A robot's gripper turns on a small servo hidden in a tubular neck. One piece must hold the servo in the neck and close its lower end. 80 a year. Heights are from the servo's mounting face, which looks down.

1. Servo: 46 mm body, four M3 threads on a 39 mm circle. Its turning output is 30 mm in diameter and reaches 3.5 mm below the face.
2. Neck: 62.3 mm bore, 65.4 mm outside, its lower end at -0.5 mm. Three M3 screws come in through its wall at +4.5 mm, 120 degrees apart.
3. Air holes in the neck, 2.2 mm in diameter and centred at +12 mm, must stay open.
4. The gripper's lid turns with the output, its top at -3.5 mm. Nothing may touch it.
5. Loads: 2.5 N m of torque, and 2.4 N m of bending when the gripper is held level with 1 kg.

The piece is round and has to centre the servo in the neck, so it is turned from 6061, with the spigot and the servo's seat cut in one chucking.

Only 3.5 mm lies between the servo's face and the turning lid. The plate takes 3 mm of it and leaves 0.5 mm free, so the four servo screws are countersunk flush from below. A 31 mm hole clears the turning output, and a recess 1.5 mm deep centres the servo's body.

From the plate a rim rises inside the neck, 62.25 mm across. It is 4.5 mm thick, which gives the three side screws nine turns of M3 thread. It stops at +9.5 mm, below the air holes. Outside, a step of 0.8 mm seats against the neck's lower end and sets the height. The plate's edge stays 0.8 mm inside the neck's outer face, so it reads as a narrow waist above the gripper.

The model, in FreeCAD:

```python
"""Swivel mount. It closes the neck, and its edge is the neck's waist. z points up, and the servo's mounting face lies at z = -36.5."""

import FreeCAD as App
import Part
from FreeCAD import Vector

CLEAR = {2.5: 2.9, 3: 3.4, 4: 4.5, 5: 5.5, 6: 6.6}  # ISO 273 medium
LEAD_IN = 0.5
BOND = 0.05  # play of the spigot in the neck's bore


class GRIPPER:
    neck = 40
    waist = 37
    bore = 62.3


class SWIVEL:  # turns the gripper in its neck
    d = 46
    face = -36.5
    circle = 39
    output = 30
    rim = -27
    plate = 3


Z = Vector(0, 0, 1)


def countersunk(size, mouth, end, sunk=0):
    """For an ISO 10642 head, flush or so much under the face."""
    wide = 2.24 * size + 2 * sunk
    start, along = Vector(0, 0, mouth), Vector(0, 0, end - mouth)
    hole = Part.makeCylinder(CLEAR[size] / 2, abs(end - mouth), start, along)
    head = Part.makeCone(wide / 2, CLEAR[size] / 2, (wide - CLEAR[size]) / 2, start, along)
    return hole.fuse(head)


def revolved(*corners):
    """A half section (r, z) about Z; a third number chamfers that corner."""
    points = []
    for k, (r, z, *size) in enumerate(corners):
        here = Vector(r, 0, z)
        if size:
            for other in (corners[k - 1], corners[(k + 1) % len(corners)]):
                direction = (Vector(other[0], 0, other[1]) - here).normalize()
                points.append(here + direction * size[0])
        else:
            points.append(here)
    half = Part.Face(Part.makePolygon(points + points[:1]))
    return half.revolve(Vector(0, 0, 0), Z, 360)


def polar(shape, angles):
    return [shape.rotated(Vector(0, 0, 0), Z, angle) for angle in angles]


spigot, under = (GRIPPER.bore - BOND) / 2, SWIVEL.face - SWIVEL.plate
part = revolved(
    (SWIVEL.output / 2 + 0.5, under),
    (spigot + 0.8, under, 0.3),
    (spigot + 0.8, -GRIPPER.waist),
    (spigot, -GRIPPER.waist),
    (spigot, SWIVEL.rim, LEAD_IN),
    (spigot - 4.5, SWIVEL.rim),
    (spigot - 4.5, SWIVEL.face + 1.5),
    (SWIVEL.d / 2 + 0.05, SWIVEL.face + 1.5, 0.3),
    (SWIVEL.d / 2 + 0.05, SWIVEL.face),
    (SWIVEL.output / 2 + 0.5, SWIVEL.face),
)

swivel_screw = countersunk(3, under, SWIVEL.face).translated(Vector(SWIVEL.circle / 2, 0, 0))
neck_screw = Part.makeCylinder(3 / 2, 6.5, Vector(spigot - 5.5, 0, 8 - GRIPPER.neck), Vector(1, 0, 0))
part = part.cut(polar(swivel_screw, (45, 135, 225, 315)) + polar(neck_screw, (0, 120, 240)))

result = part.removeSplitter()
Part.show(result)
```
